Each of a dolly's four castors needs a mount under the corner where a side rail meets a cross member, 400 a year. From the castor's centre, the rail's flat underside spans 10 to 70 mm outboard, with an 8 mm T-slot at 55 mm, and the cross member runs inboard, 60 mm wide, with slots 15 mm to each side of the centre. The castor's top plate is 100 mm across the dolly by 85 mm along it, up to 4 mm thick, with 9 mm holes 80 by 60 mm apart, and it pushes up with 3,300 N when the opposite wheel is off the floor.

The castor's holes don't line up with the slots, so a plate has to adapt one to the other. The wheel's load presses it flat against rail and cross member, and its screws mainly keep it in place.

Its 10 mm thickness comes from the castor's threads. With M8 tapped in the plate, a 12 mm screw through a 4 mm castor plate still has 8 mm of thread and doesn't reach the profile. S235 holds those threads well, and laser cutting gives the outline.

Two 6.6 mm holes lie over the rail's slot, 65 mm fore and aft, and two over the cross member's slots, 80 mm inboard. All clear the castor's plate, so a castor can be changed with the mount in place. Between these holes the plate tapers from 160 to 64 mm, and its outer edge is flush with the rail.

The part in CadQuery (millimetres):

```python
"""Castor mount."""

import cadquery as cq

SIDES = (1, -1)
CLEAR = {3: 3.4, 4: 4.5, 5: 5.5, 6: 6.6, 8: 9, 10: 11}
LARGE_CASTOR = dict(holes=(80, 60))
PROFILE = 60
SLOT_AT = 15
DOLLY_HALF = 520
DOLLY_PLATE_T = 10
RAIL_X = DOLLY_HALF - PROFILE / 2
DOLLY_CASTOR_X = 450

PLATE_RAIL_HOLES = [(RAIL_X + SLOT_AT - DOLLY_CASTOR_X, s * 65) for s in SIDES]
PLATE_CROSS_HOLES = [(-80, s * SLOT_AT) for s in SIDES]

edge = DOLLY_HALF - DOLLY_CASTOR_X
plate = (
    cq.Workplane("XY")
    .polyline([(edge, -80), (edge, 80), (-10, 80), (-95, 32), (-95, -32), (-10, -80)])
    .close()
    .extrude(DOLLY_PLATE_T)
)
for x, radius in [(edge, 6), (-10, 20), (-95, 10)]:
    plate = plate.edges("|Z").filter(lambda e: abs(e.Center().x - x) < 0.01).fillet(radius)

plate = (
    plate.faces(">Z").workplane(origin=(0, 0, 0))
    .pushPoints(PLATE_RAIL_HOLES + PLATE_CROSS_HOLES)
    .hole(CLEAR[6])
)
plate = (
    plate.faces(">Z").workplane(origin=(0, 0, 0))
    .rarray(*LARGE_CASTOR["holes"], 2, 2)
    .hole(8)
)

result = plate
```
